A tube lamp 26 mm across and 438 mm long hangs under the dark ceiling of a fume chamber, and this part throws its upward light back down onto the work. From the point on the ceiling above the lamp's middle, two lamp holders snap through 20 x 8 mm ceiling slots 224 mm to either side (20 mm across the lamp); each has a 26 x 10 mm body, grips 1.8 mm of sheet in all, of which the ceiling is 1.2 mm, and sets the lamp's axis 23 mm below its seat. M4 threads are in the ceiling 150 mm to either side, an air grille begins 57 mm behind, and a sensor stands 52 mm ahead; the domed heads of two other M4 screws, 7.6 mm across and 2.2 mm high, stand under the ceiling 35 mm behind and 150 mm to either side; the part bears only its own weight, sees solvent vapour at 15 to 35 °C, and is needed 400 times a year.

Bare aluminium reflects well without paint, and half-hard 1050-H14 bends easily. The holders leave 0.6 mm of grip beside the ceiling, and that sets the sheet's thickness. Laser cutting and two bends make the part.

A flat strip 58 mm wide lies against the ceiling. Along each side a wing 14 mm deep slopes down at 45 degrees and turns sideways light toward the floor. The whole is 86 mm wide, 43 mm each way from the lamp, so it clears the grille by 14 mm and the sensor by 9 mm. The two screw heads behind the lamp set the strip's width. With a strip of 60 mm the rear wing would pass them by only 0.02 mm, and the sheet can shift 0.5 mm on its own screws, so it could ride on those heads. At 58 mm the wing clears them by 0.7 mm, and still by 0.4 mm with the sheet pushed fully back.

At 480 mm long it reaches past both holders. Its 22 x 9 mm openings are a little larger than the ceiling slots, so the ceiling alone locates the holders, while their bodies still overlap the sheet and help to hold it up. Two 5 mm holes take the M4 screws.

The model, in CadQuery:

```python
"""Reflector."""

import math

import cadquery as cq

BEND_R = 1.2
LAMP_L = 438
HOLDER_T, HOLDER_CUT = 10, (20, 8)
REFLECTOR_T, REFLECTOR_L, REFLECTOR_W, REFLECTOR_WING, REFLECTOR_SCREW_Y = 0.61, 480, 58, 14, 150  # the width keeps the rear wing off two screw heads
HOLDER_Y = (LAMP_L + HOLDER_T) / 2

half, wing = REFLECTOR_W / 2, REFLECTOR_WING
miter = REFLECTOR_T * math.tan(math.radians(45 / 2))
edge = REFLECTOR_T * math.sin(math.radians(45))

reflector = (
    cq.Workplane("XZ")
    .polyline([
        (half + wing, -wing),
        (half, 0),
        (-half, 0),
        (-half - wing, -wing),
        (-half - wing + edge, -wing - edge),
        (-half + miter, -REFLECTOR_T),
        (half - miter, -REFLECTOR_T),
        (half + wing - edge, -wing - edge),
    ])
    .close()
    .extrude(REFLECTOR_L / 2, both=True)
)
reflector = reflector.faces("-Z").edges("|Y").fillet(BEND_R)
reflector = reflector.faces(">Z").edges("|Y").fillet(BEND_R + REFLECTOR_T)

openings = (
    cq.Workplane("XY")
    .pushPoints([(0, -HOLDER_Y), (0, HOLDER_Y)])
    .rect(HOLDER_CUT[0] + 2, HOLDER_CUT[1] + 1)
    .pushPoints([(0, -REFLECTOR_SCREW_Y), (0, REFLECTOR_SCREW_Y)])
    .circle(2.5)
    .extrude(-REFLECTOR_T)
)

result = reflector.cut(openings)
```
